Spray nozzles hang on tubes under four of a drone's motor pods. This fitting joins tube to pod and lets the hose through. Heights are from the pod's flat underside.

- Pod: two M3 threads 28.4 mm apart, with a 16 mm hole midway between them.
- Tube: 12.7 mm outside, 9.5 mm bore, upright; its top end stops 30 mm below the pod.
- A 6 mm hose comes in sideways above the pod's floor and must bend down into the tube without a kink.
- The nozzle's tip is 243 mm below the pod and may be knocked sideways with 20 N.
- Condensate from the pod must be able to run down into the tube.
- Constant pesticide splash.
- 2,000 a year.

The hose wants width at the top and the tube wants a snug hold below, so the inside is a funnel: 15.5 mm at the pod, narrowing to about 10.8 mm at the tube's stop. Below that a socket takes 22 mm of tube, with 0.3 mm of room at its top for adhesive and a little more at its mouth.

Both shapes widen toward their own ends. Two plain cores therefore meet at the stop, and the piece moulds without slides. Glass-filled nylon stands the splash and the knock.

The knock bends it most just under the flange, where the outside is 19.3 mm and the bore 14.8 mm. There 20 N x 238 mm / 461 mm³ gives 10 MPa. The flange is 4.5 mm thick and 22 mm wide, rounded about the two screws. The open funnel also drains the pod.

CAD program (CadQuery, mm):

```python
"""Drop flange. z = 0 on the pod's underside."""

import math
import cadquery as cq

CLEAR_3 = 3.4
DROP_SCREW_PITCH = 28.4
DROP_LENGTH = 52
DROP_FLANGE = 4.5
DROP_SOCKET = 22
DROP_TUBE_D = 12.7
SIDES = (1, -1)


def tan(degrees):
    return math.tan(math.radians(degrees))


def peg(top, d, length, draft):
    """A round boss or hole that starts at diameter d and narrows along its way down."""
    end = d / 2 - length * tan(draft)
    return (
        cq.Workplane("XZ")
        .polyline([(0, top), (d / 2, top), (end, top - length), (0, top - length)])
        .close()
        .revolve(360, (0, 0), (0, 1))
    )


def drop_bore():
    return peg(0, 15.5, DROP_LENGTH - DROP_SOCKET, 4.5)


stop = DROP_SOCKET - DROP_LENGTH
flange = (
    cq.Workplane("XY")
    .slot2D(DROP_SCREW_PITCH + 22, 22, 90)
    .extrude(-DROP_FLANGE)
    .union(peg(0, 19.5, DROP_LENGTH, 1.2))
    .cut(drop_bore())
    .cut(peg(stop, DROP_TUBE_D + 0.3, DROP_SOCKET, -0.5))
    .cut(
        cq.Workplane("XY")
        .pushPoints([(0, s * DROP_SCREW_PITCH / 2) for s in SIDES])
        .circle(CLEAR_3 / 2)
        .extrude(-DROP_FLANGE)
    )
)

result = flange
```
